This housing joins a reducer, a frameless motor and a brake into one elbow drive. Measure rearwards from the reducer's flange seat.

The reducer's body is 64 mm across and 28.5 long; its flange is 84 mm and 7 thick. Twelve M3 × 55 screws on a 74 mm circle run from that flange into the elbow casting, which has its seat at 40 mm and a 69 mm bore behind it. That bore ends at 49.5, and a slot in its side, 9 mm wide and 5 deep, lets the motor's leads past. The stator is 60 mm across; its stack lies from 37.5 to 47.5, and windings 56.4 mm across reach 52. The brake mounts at 53.5, with a 57.56 mm pilot and three M2.5 screws on a 64 mm circle. Motor leads, 2 mm thick, must get out beside it. In front of the casting, the part turns in an 83 mm opening with a felt ring squeezed to 1.5 mm.

It carries 17 N m steadily and 54 at peak, and must shed the motor's heat. 30 a year.

Everything here has to be concentric, so it is turned from 6061, which also leads the stator's heat to the casting.

The front is 80 mm across for 40 mm, which leaves the felt its 1.5 mm. Its 8 mm wall holds the twelve 3.4 mm holes, so the long screws clamp reducer, housing and casting in one go. Behind the shoulder, a 68.9 mm spigot centres it in the casting.

Inside, the bore steps down from the front: 64 mm for the reducer, 60.05 mm for the stator, which is bonded in, and 57.6 mm from 47.5 mm on. That last step stops the stator, clears its windings and centres the brake. The rear wall, 5.7 mm thick, has room for the M2.5 threads, 4.5 mm deep. A notch 9 mm wide and 3.5 mm deep in the rear edge lets the leads out.

The model, in CadQuery:

```python
"""Elbow motor housing. z = 0 is the seat of the reducer's flange, and the rear lies at -z."""

import cadquery as cq

MOTOR_ROOM = 18
BRAKE_SCREW_R = 32
PITCH = {2: 0.4, 2.5: 0.45, 3: 0.5, 4: 0.7, 5: 0.8, 6: 1, 8: 1.25}
CLEAR = {2: 2.4, 2.5: 2.9, 3: 3.4, 4: 4.5, 5: 5.5, 6: 6.6, 8: 9}

# A frameless motor
motor_d, stack, rim = 60, 10, 1.8

# A hollow strain wave unit and the housing that joins it to the motor
bolt_r, bolt_count, bolt_thread = 37, 12, 3
body_d, body_depth = 64, 28.5  # diameter, depth below the seat
face = 20  # output face above the seat
shaft_length = 56.5
neck_d, neck = 80, 40  # diameter, length

input_z = face + 1 - shaft_length
stack_z = input_z - 2 - stack
rear_z = input_z - MOTOR_ROOM

LEAD_NOTCH, BRAKE_THREAD = 9, 4.5

floor = -body_depth - 1
barrel, chamber = 69 / 2 - 0.045, motor_d / 2 - rim + 0.6
body_r, neck_r, seat_r = body_d / 2, neck_d / 2, motor_d / 2 + 0.025

# Half section through (r, z), with its chamfers
housing = (
    cq.Workplane("XZ")
    .polyline([
        (body_r, -0.5), (body_r + 0.5, 0),
        (neck_r - 0.3, 0), (neck_r, -0.3),
        (neck_r, -neck + 0.3), (neck_r - 0.3, -neck),
        (barrel, -neck),
        (barrel, rear_z + 0.5), (barrel - 0.5, rear_z),
        (chamber, rear_z),
        (chamber, stack_z),
        (seat_r, stack_z),
        (seat_r, floor - 0.5), (seat_r + 0.5, floor),
        (body_r, floor),
    ])
    .close()
    .revolve(360, (0, 0, 0), (0, 1, 0))
)

# Bolts that straddle the x axis
bolts = (
    cq.Workplane("XY")
    .polarArray(bolt_r, 180 / bolt_count, 360, bolt_count)
    .circle(CLEAR[bolt_thread] / 2)
    .extrude(-neck)
)

# Blind threads for the brake, drilled two pitches deeper
rear = cq.Workplane("XY", origin=(0, 0, rear_z))
threads = rear.polarArray(BRAKE_SCREW_R, 0, 360, 3).circle(2.5 / 2).extrude(BRAKE_THREAD)
drills = (
    rear.polarArray(BRAKE_SCREW_R, 0, 360, 3)
    .circle((2.5 - PITCH[2.5]) / 2)
    .extrude(BRAKE_THREAD + 2 * PITCH[2.5])
)

# Notch for the motor's leads
notch = rear.center(-motor_d / 2 - 2, 0).slot2D(20, LEAD_NOTCH).extrude(3.5)

result = housing.cut(bolts).cut(threads).cut(drills).cut(notch)
```
